Load-bearing frame inside a robot's swing link. Datum: swing axis along x, z up the link, hand on the -y side, x = 0 in the middle.
- Housing walls at x = ±26. Four M4 screws enter from +x at y = -9 and 7, z = -15 and 22.
- Two cranks, 42 mm wide, turn on 4 mm pins, 50 mm long, at z = 135 and 170. Pin loads reach 75 N at the upper and 220 N at the lower.
- Wrist drive at z = -28: its crank spans x = -19.5 to 17.5 and ends in a ball bearing, 13 mm outside, 5 mm wide, at x = 19.5 to 24.5. An encoder, 18 x 4.5 mm, sits round the shaft on the -x side. M3 screws from there at y = -9 and 8, z = -8.
- A push bar runs between cranks and drive and stays in front of y = 1; the drive crank's hub stays in front of y = 8.
- The folded hand comes down to z = 185 above the frame. In front of it the hand's side walls, in line with the frame's, reach back to y = -13.5 from z = 72 up.
- A 6 mm lead comes in along the axis and must be anchored. A 3 mm branch of it goes on to the hand and needs an eye at x = -8, y = 9, z = 118.
- The wrist motor's plug, 14 x 4.2 mm, must pass through the -x side, behind and above the encoder.
- 10 a year.

Cranks, bearing, encoder and lead all need a place on one frame, and machining that from solid would take many set-ups. I print it in PA12, then size the pin holes in line and ream the bearing's seat.

Two cheeks, 4.5 mm thick, stand at x = 21.5 to 26, which leaves the cranks 0.5 mm on each side. A web of 3.5 mm joins them at the back, from y = 13, clear of the push bar, and the front stays open for the hand. The pins end 1 mm short of the housing walls, so at the lower one each cheek takes 110 N on 4 x 3.5 mm, or 8 MPa, which PA12 bears. The pins press into 3.97 mm holes.

Round the M4 screws and the bearing the +x cheek grows to 8 mm, for threaded inserts and for the 5 mm bearing. The other cheek is just as thick as the encoder. The top ends at z = 184 with rounded corners, under the folded hand. Two slots in the web take a cable tie for the lead.

The part in build123d (millimetres):

```python
"""Link spine. The white frame inside the shell: it carries all three cranks, the wrist's encoder and the link's lead."""

import math
from build123d import *

X, Y, Z = Vector(1, 0, 0), Vector(0, 1, 0), Vector(0, 0, 1)
BOTH = (-1, 1)
STAND = (Align.CENTER, Align.CENTER, Align.MIN)
CUT = Mode.SUBTRACT


def polar(radius, angle):
    return radius * math.cos(math.radians(angle)), radius * math.sin(math.radians(angle))


LEAD_IN = 0.5
BOOM_LEAD_D = 6
SHAFT_BORE = 14
SHELL_HALF = 28
SHELL_WALL = 2
SPINE_IN, SPINE_TOP, SPINE_BACK, SPINE_EDGE = 21.5, 184, 14, -11  # it ends below the folded palm
SPINE_WEB = (SPINE_BACK - 1, SPINE_BACK + 2.5)
SPINE_SCREWS = [(y, z) for y in (-9, 7) for z in (-15, 22)]
WRIST_MOTOR_Z = -28
LOWER_Z = 135
UPPER_Z = 170
PIN_PRESS = 3.97
COLLAR_SCREWS = [(-9, -8), (8, -8)]
LEAD_SLOT, LEAD_SLOT_W = [(y, WRIST_MOTOR_Z + z) for y, z in (polar(14.5, 18), polar(14.5, 60))], 5  # passes the wrist motor's plug of 14 x 4.2
SERVO_LEAD = (-8, 9)
SERVO_EYE = 118
LINK_LEAD = (2, SPINE_WEB[0] - BOOM_LEAD_D / 2)
LINK_TIE_Z = 54
LINK_TIE = (3.6, 1)
CRANK_ENDS = (-19.5, 17.5)
CRANK_SEAT = 12.97
WRIST_ENCODER_D = 18


def toward(point, way):
    """A place whose z points that way."""
    return Location(Plane(point, X if abs(Vector(way).X) < 0.9 else Y, way))


def holes(points, way, d, depth):
    with Locations(*[toward(p, way) for p in points]):
        Cylinder(d / 2, depth, align=STAND, mode=CUT)


def lead_in(point, way, d):
    with Locations(toward(point, way)):
        Cone(d / 2 + LEAD_IN, d / 2, LEAD_IN, align=STAND, mode=CUT)


def block(xs, ys, zs, mode=Mode.ADD):
    with Locations(tuple(sum(v) / 2 for v in (xs, ys, zs))):
        Box(*[abs(v[1] - v[0]) for v in (xs, ys, zs)], mode=mode)


def across(x):
    """Sketches in y and z."""
    return Plane.YZ.offset(x)


def level(z):
    return Plane.XY.offset(z)


def outline(plane, corners):
    """A polygon; a third number rounds that corner."""
    turn = sum(a[0] * b[1] - a[1] * b[0] for a, b in zip(corners, [*corners[1:], corners[0]]))
    with BuildSketch(plane) as sketch:
        Polygon(*[c[:2] for c in (corners if turn > 0 else corners[::-1])], align=None)
        for u, v, radius in [c for c in corners if len(c) > 2]:
            fillet(sketch.vertices().sort_by_distance((u, v, 0))[0], radius)
    return sketch.sketch


def panel(plane, us, vs, radius=0):
    return outline(plane, [(u, v, radius)[:3 if radius else 2] for u, v in ((us[0], vs[0]), (us[1], vs[0]), (us[1], vs[1]), (us[0], vs[1]))])


def bar(plane, a, b, width):
    """A round-ended strip from a to b."""
    with BuildSketch(plane) as sketch:
        with Locations(((a[0] + b[0]) / 2, (a[1] + b[1]) / 2)):
            SlotCenterToCenter(math.dist(a, b), width, rotation=math.degrees(math.atan2(b[1] - a[1], b[0] - a[0])))
    return sketch.sketch


def lead_slot(x, depth):
    extrude(bar(across(x), *LEAD_SLOT, LEAD_SLOT_W), depth, mode=CUT)


SPINE_OUT = SHELL_HALF - SHELL_WALL

low = WRIST_MOTOR_Z - 16
shape = [(-16, low, 12), (SPINE_BACK, low, 12), (SPINE_BACK, SPINE_TOP, 12), (SPINE_EDGE, SPINE_TOP, 12), (SPINE_EDGE, 55, 20), (-16, 40, 20)]
with BuildPart() as spine:
    for s in BOTH:
        extrude(outline(across(s * SPINE_IN), shape), s * (SPINE_OUT - SPINE_IN))
    block((-SPINE_IN - 2, SPINE_IN + 2), SPINE_WEB, (WRIST_MOTOR_Z + 16, UPPER_Z + 5))
    extrude(bar(level(SERVO_EYE), SERVO_LEAD, (SERVO_LEAD[0], SPINE_BACK - 1), 6), 4)
    holes([(*SERVO_LEAD, SERVO_EYE)], Z, 3.2, 4)
    block((SERVO_LEAD[0] - 1, SERVO_LEAD[0] + 1), (0, SERVO_LEAD[1]), (SERVO_EYE, SERVO_EYE + 4), CUT)
    for s in BOTH:
        block([LINK_LEAD[0] + s * (BOOM_LEAD_D / 2 + u) for u in (0, 2 * LINK_TIE[1])], SPINE_WEB, (LINK_TIE_Z - 0.3, LINK_TIE_Z + LINK_TIE[0] + 0.3), CUT)
    extrude(panel(across(SPINE_IN), (-15, SPINE_BACK), (low + 4, 31), 10), CRANK_ENDS[1] + 0.5 - SPINE_IN)
    holes([(SPINE_OUT, 0, z) for z in (LOWER_Z, UPPER_Z)], -X, PIN_PRESS, 2 * SPINE_OUT)
    holes([(SPINE_OUT, *p) for p in SPINE_SCREWS], -X, 5, 8)
    holes([(SPINE_OUT, 0, 0)], -X, SHAFT_BORE + 2, 8)
    holes([(SPINE_OUT, 0, WRIST_MOTOR_Z)], -X, CRANK_SEAT, 8)
    lead_in((SPINE_OUT, 0, WRIST_MOTOR_Z), -X, CRANK_SEAT)
    holes([(-SPINE_OUT, *p) for p in COLLAR_SCREWS], X, 4, SPINE_OUT - SPINE_IN)
    holes([(-SPINE_OUT, 0, WRIST_MOTOR_Z)], X, WRIST_ENCODER_D + 0.1, SPINE_OUT - SPINE_IN)
    lead_slot(-SPINE_OUT, SPINE_OUT - SPINE_IN)

result = spine.part
```
